- Four of these hold a drone's front lift motor above its mounting plate.
- The plate's upper face and the motor's base are parallel, 18 mm apart.
- Positions: on a 56 mm circle. There the motor has pads 9 mm across, with M4 threads 8 mm deep.
- M4 x 30 screws come up through the 5 mm plate into the motor.
- Peak load per motor: 147 N of thrust, pulling away from the plate, and 5 N m of torque.
- Vibration, light rain.
- Two such motors per aircraft: 480 a year.

Thrust pulls the motor off its plate, so the screws carry it, and the riser's job is to keep them tight. It must be stiff and must not creep, which rules out plastic.

A length of 6061 tube, 8 mm outside and 5 mm inside, does it; sawing to 18 mm is all the shaping it needs. The outside stays within the motor's 9 mm pad, and the bore clears the M4 screw by 0.5 mm all round. The wall's area is 31 mm², so 3 kN of screw tension presses it to about 98 MPa, well under the alloy's 275.

Torque puts only 45 N sideways on each riser, which friction under the clamped ends holds. With 18 mm of riser and 5 of plate, the screw has 7 mm left for the motor's thread. The four under one motor should come from the same saw setting, since a difference in length would tilt the rotor.

The part in CadQuery (millimetres):

```python
"""Motor riser."""

import cadquery as cq

LUG_TOP = 338
WING_Z = 359
BLOCK_BOTTOM = -1
RISER = 18
ESC_DROP = {"front": 6, "rear": 39}


def spacer(outside, wall, length):
    return cq.Workplane("XY").circle(outside / 2).circle(outside / 2 - wall).extrude(length)


SPACERS = {"Wing spacer": (12, 2.5, WING_Z + BLOCK_BOTTOM - LUG_TOP), "Motor riser": (8, 1.5, RISER),
           "Front controller spacer": (8, 1.5, ESC_DROP["front"]), "Rear controller spacer": (8, 1.5, ESC_DROP["rear"])}

result = spacer(*SPACERS["Motor riser"])
```
